This head closes the front of an actuator body, guides its rod and carries the mounting flange. Peak thrust is 7,562 N both ways. Datum: the front face.

- Body tube: 82.4 mm square, bore 77 mm, starts 29 mm back; O-ring of 1.5 mm cord.
- Four M6 x 260 tie bolts at ±35 mm, heads 4 mm high on 12 x 1.6 mm washers. The rear head's 15 mm deep threads start 256 mm back.
- Flange on the front face: M8 x 20 screws on 70 x 35 mm, 12.5 mm of them in the head.
- Pilot ring: 59.96 mm, sunk 2.5 mm, three M3 screws on a 24 mm radius. Behind it a wiper, 40 x 5.5 mm.
- Bush 34 x 15 mm for the 30 mm rod.
- A bumper on the rod, 39.5 mm outside, strikes 26 mm back with about 20 kN.
- A breather, Rp 1/8, on the underside.

Wet surroundings; 400 a year.

Many faces must share one axis, so I mill the head from 6061-T6 bar and cut spigot, seam face and bush seat in one set-up.

The bush sits in a 44 mm boss, against a 2.5 mm shoulder. Its seat is 33.98 mm. Wrapped bushes of this size are made 0.045 to 0.085 mm over nominal, so this press fit still grips when the aluminium is warm. The boss ends 0.5 mm behind the bush, so the bumper strikes the head and not the bush.

Round the boss the head is hollowed to 68 mm, up to 13 mm from the front face. This leaves a web of 10.5 mm behind the pilot ring and 13 mm outside it. The hollow saves mass and gives the breather a way into the body.

The corner recesses are 11 mm deep. This sinks the bolt heads 5.4 mm under the flange's seat and gives 13.4 mm of thread in the rear head. The M8 holes are tapped 15 mm deep for the 12.5 mm that the screws use.

CAD program (build123d, mm):

```python
"""Front head."""

import math
from build123d import *

def quarters(x, y):
    """A place and its three mirror images."""
    return [(x, y), (-x, y), (-x, -y), (x, -y)]


EDGE = 0.5  # edge break and lead-in
SMALL_EDGE = 0.3
SLIP = 0.04  # play of a pilot, off the shaft
DRILL_POINT = 140
PITCH = {3: 0.5, 4: 0.7, 6: 1, 8: 1.25}
CORE = {3: 2.5, 4: 3.3, 6: 5, 8: 6.8}
CLEAR = {3: 3.4, 6: 6.6, 8: 9}
GLAND_DEPTH = 1.2
GLAND_W = 2
BODY = 83
BODY_R = 6
FRONT_L = 29
TUBE_PILOT = 77
GLAND_FROM = 2.5  # from a seam to its O-ring groove
TIE_AT = 35
TIE_HOLES = quarters(TIE_AT, TIE_AT)
RECESS_W = 17.5  # corner recesses of the front head
RECESS_R = 8.5
RECESS_DEPTH = 11
MOUNT_X, MOUNT_Y = 35, 17.5  # the frame's front mounting face: 4 x M8 on 70 x 35, pilot 60
MOUNT_TAP = 15
MOUNT_HOLES = quarters(MOUNT_X, MOUNT_Y)
FRONT_SPIGOT_L = 7
FRONT_HOLLOW = 68
FRONT_BOSS_D, FRONT_WEB = 44, 13  # round the rod bush
STOP_Z = -26  # the face that the front bumper meets
ROD_CLEAR, SHOULDER_T = 31, 2.5  # the shoulder that backs the bush
VENT_D = 9.728
VENT_Z = -20
PILOT_D = 60
PILOT_SUNK = 2.5
PILOT_SCREW_R = 24
PILOT_SCREW_ANGLES = (30, 150, 270)
PILOT_TAP = 6.5
WIPER_D, WIPER_T = 40, 5.5
BUSH_D = 34
BUSH_FIT = 0.02  # N7 round the steel-backed bush, so that the aluminium head still grips it when hot
BUSH_SEAT = BUSH_D - BUSH_FIT
WIPER_Z = -PILOT_SUNK - WIPER_T
BUSH_FRONT = WIPER_Z - SHOULDER_T


def spigot(d, length):
    """A pilot that stands forward (length > 0) or back from z = 0."""
    return [(d - SLIP, 0), (d - SLIP, length, EDGE)] if length > 0 else [(d - SLIP, length, EDGE), (d - SLIP, 0)]


FRONT_SPIGOT = [(d, z - FRONT_L, *c) for d, z, *c in spigot(TUBE_PILOT, -FRONT_SPIGOT_L)]
FRONT_GLAND = (TUBE_PILOT - 2 * GLAND_DEPTH, -FRONT_L - GLAND_FROM - GLAND_W, GLAND_W)
FRONT_BORE = [(FRONT_HOLLOW, -FRONT_L - FRONT_SPIGOT_L, EDGE), (FRONT_HOLLOW, STOP_Z), (BUSH_SEAT, STOP_Z, EDGE), (BUSH_SEAT, BUSH_FRONT), (ROD_CLEAR, BUSH_FRONT),
              (ROD_CLEAR, WIPER_Z), (WIPER_D, WIPER_Z), (WIPER_D, -PILOT_SUNK, EDGE), (PILOT_D, -PILOT_SUNK), (PILOT_D, 0, SMALL_EDGE)]


def contour(points, bore=False):
    """The outline as (diameter, z), with its chamfers cut."""
    beyond = 1000 if bore else 0
    corners = [(beyond, points[0][1]), *points, (beyond, points[-1][1])]
    out = []
    for before, (d, z, *size), after in zip(corners, corners[1:], corners[2:]):
        if not size:
            out.append((d, z))
            continue
        for other in (before, after):
            share = size[0] / math.hypot((other[0] - d) / 2, other[1] - z)
            out.append((d + (other[0] - d) * share, z + (other[1] - z) * share))
    return out


def section(points, bore=False):
    """Half section between an outline and the Z axis."""
    line = [(d / 2, z) for d, z in contour(points, bore)]
    with BuildSketch(Plane.XZ) as half:
        with BuildLine():
            Polyline((0, line[0][1]), *line, (0, line[-1][1]), close=True)
        make_face()
    return half.sketch


def band(d0, d1, z, width):
    """Half section of a plain ring or groove."""
    with BuildSketch(Plane.XZ) as half:
        with Locations(((d0 + d1) / 4, z + width / 2)):
            Rectangle(abs(d1 - d0) / 2, width)
    return half.sketch


def outer_groove(groove, d):
    return band(groove[0], d + 1, *groove[1:])


def square(width=BODY, height=BODY, radius=BODY_R):
    with BuildSketch() as outline:
        RectangleRounded(width, height, radius)
    return outline.sketch


def polar(r, angle):
    return r * math.cos(math.radians(angle)), r * math.sin(math.radians(angle))


def radial(r, angle, z):
    """A plane that faces outward, with its Y along the centre line."""
    return Plane((*polar(r, angle), z), x_dir=(*polar(1, angle + 90), 0), z_dir=(*polar(1, angle), 0))


def point_depth(d):
    return d / 2 / math.tan(math.radians(DRILL_POINT / 2))


def drilled(d, depth):
    """A drilled blind hole, down from z = 0."""
    with BuildPart() as hole:
        revolve(section([(d, -depth), (d, 0)]), Axis.Z)
        with Locations((0, 0, -depth)):
            Cone(0, d / 2, point_depth(d), align=(Align.CENTER, Align.CENTER, Align.MAX))
    return hole.part


def drill_depth(d, depth):
    """The core hole under a blind thread."""
    return depth + (1 if d == 3 else 3 * PITCH[d])


def tapped(d, depth, core=None, core_depth=None):
    """A blind tapped hole, down from z = 0."""
    with BuildPart() as hole:
        add(drilled(core or CORE[d], core_depth or drill_depth(d, depth)))
        Cylinder(d / 2, depth, align=DOWN)
    return hole.part


def ends(edges):
    """The edges round the lowest and the highest face."""
    levels = edges.group_by(Axis.Z)
    return levels[0] + levels[-1]


DOWN = (Align.CENTER, Align.CENTER, Align.MAX)
CUT = Mode.SUBTRACT
VENT = Location(radial(BODY / 2, 270, VENT_Z))

with BuildPart() as head:
    extrude(square(), -FRONT_L)
    chamfer(ends(head.edges()), EDGE)
    with BuildSketch():  # recesses for the tie bolts' heads
        with GridLocations(BODY, BODY, 2, 2):
            RectangleRounded(2 * RECESS_W, 2 * RECESS_W, RECESS_R)
    extrude(amount=-RECESS_DEPTH, mode=CUT)
    revolve(section(FRONT_SPIGOT), Axis.Z)
    revolve(outer_groove(FRONT_GLAND, TUBE_PILOT), Axis.Z, mode=CUT)
    revolve(section(FRONT_BORE, bore=True), Axis.Z, mode=CUT)
    revolve(band(FRONT_BOSS_D, FRONT_HOLLOW, STOP_Z, -FRONT_WEB - STOP_Z), Axis.Z, mode=CUT)
    with Locations(*TIE_HOLES):
        Hole(CLEAR[6] / 2)
    with Locations(*MOUNT_HOLES):
        add(tapped(8, MOUNT_TAP), mode=CUT)
    with Locations(*[(*polar(PILOT_SCREW_R, a), -PILOT_SUNK) for a in PILOT_SCREW_ANGLES]):
        add(tapped(3, PILOT_TAP), mode=CUT)
    with Locations(VENT):
        Hole(VENT_D / 2, (BODY - FRONT_HOLLOW) / 2 + 1)

result = head.part
```
